Boat crews must see the robot, so it flies a 300 x 200 mm flag with a 200 mm sleeve. Design the pole.

Heights are from the top of the hatch lid, which is 52 mm above the water. A socket on the lid has a 9.2 mm bore from 6 to 22 mm, and an M3 set screw at 15 mm that bears on the pole. The flag's top must be at least 450 mm above the water. A soft 9 mm end cap, 1 mm thick, closes the upper end. The worst load is a 10 m/s wind square on the flag, 4.3 N at its middle. The robot heels easily, so weight up there counts. The pole is removed for transport and lives in salt spray. 30 a year.

Weight at the top decides this part. A solid 9 mm aluminium rod would weigh 83 g; a tube with a 1 mm wall weighs 33 g. I saw it from 6061 tube and paint it against the salt.

The outside is 9 mm, to suit socket and cap. The length is 484 mm, which puts the tube's end 490 mm above the lid. With the flag tied 11 mm below that, its top flies about 530 mm above the water.

The tube is most stressed at the socket's mouth, 357 mm below the flag's middle: 4.3 N x 357 mm / 45 mm³ = 34 MPa, far below the alloy's yield. It has no holes, so nothing weakens it there, and the set screw can grip it at any turn.

The part in OpenSCAD (millimetres):

```openscad
// Staff, upright, with Z = 0 at its lower end, 6 mm above the top of the hatch lid.
//
// FRAME_TOP, LID_Z, STAFF_Z and STAFF_TOP (the top of the end cap) are heights from the floor the robot stands on; the lid's top is at 189.

$fn = 96;

FRAME_TOP = 182;
LAND_H = 2;
LID_T = 5;
LID_Z = FRAME_TOP + LAND_H;
STAFF_D = 9;
STAFF_TOP = 680;
STAFF_WALL = 1;
STAFF_CAP_T = 1;
STAFF_SEAT = 6;
STAFF_Z = LID_Z + LID_T + STAFF_SEAT;

module staff() {
    linear_extrude(STAFF_TOP - STAFF_CAP_T - STAFF_Z)
        difference() {
            circle(d = STAFF_D);
            circle(r = STAFF_D / 2 - STAFF_WALL);
        }
}

staff();
```
